- Axle for a small idle wheel on the side of a toy robot. The wheel must spin freely and stay on; a child pushes the pin in by hand.
- Datum: the outer face of the hull wall, on the axis.
- Wall: 6.4 mm thick, with a 3.8 mm hole; free space behind.
- Wheel: bore 4.6 mm, hub 4.7 mm long. A recess in its outer face is 8.4 mm in diameter and 1.5 mm deep. Nothing may stand out of it when the wheel rests 0.2 mm off the wall.
- The wheel normally hangs clear of the floor. If the robot rocks on a ridge, one wheel may carry 8.3 N, 3.3 mm out from the wall.
- Dry rooms, some dust, no oil.
- Quantity: 40,000 a year.

The wheel needs an axle thicker than the wall's hole, and that gives the pin its stop: a journal 5 mm long, 4.3 mm thick at its end, lands on the wall round the hole. The 4.7 mm hub keeps 0.3 mm of end play however hard the pin is pushed. The head, 8 by 1.4 mm, ends flush with the wheel.

Behind the journal a 3.75 mm shank passes the wall, and two barbs of 4.4 mm snap out beyond it. The 1.2 mm slot takes only the last 5 mm, so the shank is still round and whole at the wall's face. There the worst load gives 8.3 x 3.3 / 5.2 mm³ = 5 MPa.

Acetal runs dry and springs well: the prongs strain by about 4.5 % on the way in. The mould parts along the axis and forms the slot without a slide. The gate is in the middle of the head, where its scar touches nothing that turns.

CAD program (CadQuery, mm):

```python
"""Wheel pin. Head below z = 0, then the journal, then a barbed shank; z runs inward, and the wall's outer face lies at z = 5"""

import math
import cadquery as cq

THICK = 6.4
HOLE = 3.8
SHANK_D, SHANK_SLOT, SHANK_SLOT_L = HOLE - 0.05, 1.2, 5  # of the shank that snaps through the wall
BARB_D, BARB_W, BARB_L, BARB_RAMP, BARB_TIP_D = 4.4, 2.6, 1.2, 0.25, 3.5
DRAFT = 1
PIN_HEAD_D, PIN_HEAD_T, PIN_D, PIN_L = 8, 1.4, 4.4, 5
BASED = (True, True, False)
TAPER = math.tan(math.radians(DRAFT))


def barbed(grip):
    """A split shank along +z, whose two barbs snap out behind a hole of that length."""
    tip = grip + BARB_L
    shank = (
        cq.Workplane("XZ")
        .polyline([
            (0, -0.3), (SHANK_D / 2, -0.3), (SHANK_D / 2, grip), (BARB_D / 2, grip + BARB_RAMP), (BARB_D / 2, grip + BARB_RAMP + 0.15),
            (BARB_TIP_D / 2, tip), (0, tip),
        ])
        .close()
        .revolve(360, (0, 0, 0), (0, 1, 0))
    )
    # flats let the closed barbs through the hole
    flats = (
        cq.Workplane("XY", origin=(0, 0, grip))
        .rarray(BARB_W + BARB_D, 1, 2, 1)
        .box(BARB_D, BARB_D, BARB_L, centered=BASED)
    )
    slot = (
        cq.Workplane("XY", origin=(0, 0, max(tip - SHANK_SLOT_L, 0)))
        .box(BARB_D, SHANK_SLOT, tip, centered=BASED)
    )
    return shank.cut(flats).cut(slot)


def post(diameter, root, tip):
    """A drafted boss on the z axis, of that diameter at its tip."""
    return (
        cq.Workplane("XZ")
        .polyline([(0, root), (diameter / 2 + abs(tip - root) * TAPER, root), (diameter / 2, tip), (0, tip)])
        .close()
        .revolve(360, (0, 0, 0), (0, 1, 0))
    )


result = (
    cq.Workplane("XY")
    .circle(PIN_HEAD_D / 2)
    .extrude(-PIN_HEAD_T)
    .union(post(PIN_D - 0.1, 0, PIN_L))
    .union(barbed(THICK).translate((0, 0, PIN_L)))
)
```
